Design the piston that drives a gripper's wedge hook through 6.6 mm in a 47 mm bore, at up to 8 bar and 5 to 90 °C, 800 a year. With the piston down and heights taken from the cover's floor, where it stops, a ring on the cover with a 41.6 mm bore stands 3.7 mm high, the hook's 10.95 mm rod ends at 4.4 mm with an M5 thread in it, and the upper stop is an 18.5 mm bush whose face is at 13.8 mm and hangs 4.1 mm below the cylinder's roof. It also carries a ring magnet of 40 × 34 × 2 mm for switches in slots in the barrel, and sees about 850 N sideways when a part sits off centre.

Height is short, so the piston nests into its neighbours at both ends. A 37 mm foot goes down inside the cover's ring, and the rim starts at 4.1 mm, 0.4 mm above it. On top, the hub is sunk to 7.2 mm and 19.5 mm across, so the bush enters the piston and stops it after 6.6 mm. The whole is 11 mm high.

It is turned from 7075-T6 in two chuckings and anodised. The metal stays 0.2 mm off the bore: a 2 mm guide ring takes the side load at about 10 MPa, and an O-ring in a 2.5 mm groove seals.

The magnet lies in a 41 mm recess, 2.2 mm deep. The 0.5 mm around it is for soft silicone, as the aluminium outgrows the magnet by about 0.07 mm at 90 °C. A 0.5 mm boss underneath lets air reach the rest of the face. The rod sits in a 10.98 mm pilot, held by one countersunk M5 screw.

The model, in build123d:

```python
"""Piston."""

from collections import namedtuple
from build123d import *

Csk = namedtuple("Csk", "d pitch length head key")  # countersunk socket screw
EDGE = 0.3  # broken edges and lead-ins
HEAD_SUNK = 0.1  # countersunk heads lie this far under their face
BORE_D = 47
PISTON_PLAY = 0.4  # only guide ring and seal touch the bore
PISTON_BOSS_D, PISTON_BOSS_H = 20, 0.5  # air gets under the rest of the face
RIM_H, RIM_LAND, PISTON_FOOT_D = 4.1, 0.8, 37  # the rim lies over the cover's spigot, and the foot inside it
GUIDE_GROOVE_D, GUIDE_GROOVE_W = 44, 2
PISTON_GROOVE_D = 43.6
PISTON_GROOVE_W = 2.5
GUIDE_H = RIM_H + RIM_LAND + GUIDE_GROOVE_W / 2
PISTON_SEAL_H = GUIDE_H + (GUIDE_GROOVE_W + PISTON_GROOVE_W) / 2 + RIM_LAND
PISTON_H = PISTON_SEAL_H + PISTON_GROOVE_W / 2 + RIM_LAND
HUB_D, HUB_H = 19.5, 7.2  # the sunk hub lands on the rod bush
PISTON_SEAT, PISTON_SEAT_D = 2.8, 10.98  # pilot for the rod
PISTON_SCREW = Csk(5, 0.8, 12, 11.2, 3)
PISTON_HOLE_D = 5.5
SCREW_SEAL_D, SCREW_SEAL_T = 8.7, 1.2
MAGNET_D = 40
MAGNET_SEAT = 2.2  # in the piston's upper face, so that the ring travels about the middle of the C-slots
GLUE_GAP = 1  # on the diameter: a soft bond, in which the warm piston grows without straining the ring
HANGING = (Align.CENTER, Align.CENTER, Align.MAX)

r, boss, foot, hub = (BORE_D - PISTON_PLAY) / 2, PISTON_BOSS_D / 2, PISTON_FOOT_D / 2, HUB_D / 2
recess, floor = (MAGNET_D + GLUE_GAP) / 2, PISTON_H - MAGNET_SEAT
with BuildPart() as piston:
    with BuildSketch(Plane.XZ):
        Polygon(
            (0, 0), (boss, 0), (boss + PISTON_BOSS_H, PISTON_BOSS_H), (foot - EDGE, PISTON_BOSS_H), (foot, PISTON_BOSS_H + EDGE), (foot, RIM_H),
            (r - EDGE, RIM_H), (r, RIM_H + EDGE), (r, PISTON_H - EDGE), (r - EDGE, PISTON_H),
            (recess + EDGE, PISTON_H), (recess, PISTON_H - EDGE), (recess, floor), (hub + EDGE, floor), (hub, floor - EDGE), (hub, HUB_H), (0, HUB_H),
            align=None,
        )
        for d, width, z in ((GUIDE_GROOVE_D, GUIDE_GROOVE_W, GUIDE_H), (PISTON_GROOVE_D, PISTON_GROOVE_W, PISTON_SEAL_H)):
            with Locations((d / 2, z)):
                Rectangle(r, width, align=(Align.MIN, Align.CENTER), mode=Mode.SUBTRACT)
    revolve(axis=Axis.Z)
    # Seat for the rod, with the pocket for the screw's seal under it
    with Locations((0, 0, HUB_H)):
        CounterSinkHole(PISTON_SEAT_D / 2, PISTON_SEAT_D / 2 + EDGE, PISTON_SEAT, 90)
        Cylinder(SCREW_SEAL_D / 2, PISTON_SEAT + SCREW_SEAL_T, align=HANGING, mode=Mode.SUBTRACT)
    with Locations(Rot(180, 0, 0)):
        CounterSinkHole(PISTON_HOLE_D / 2, PISTON_SCREW.head / 2 + HEAD_SUNK, counter_sink_angle=90)

result = piston.part
```
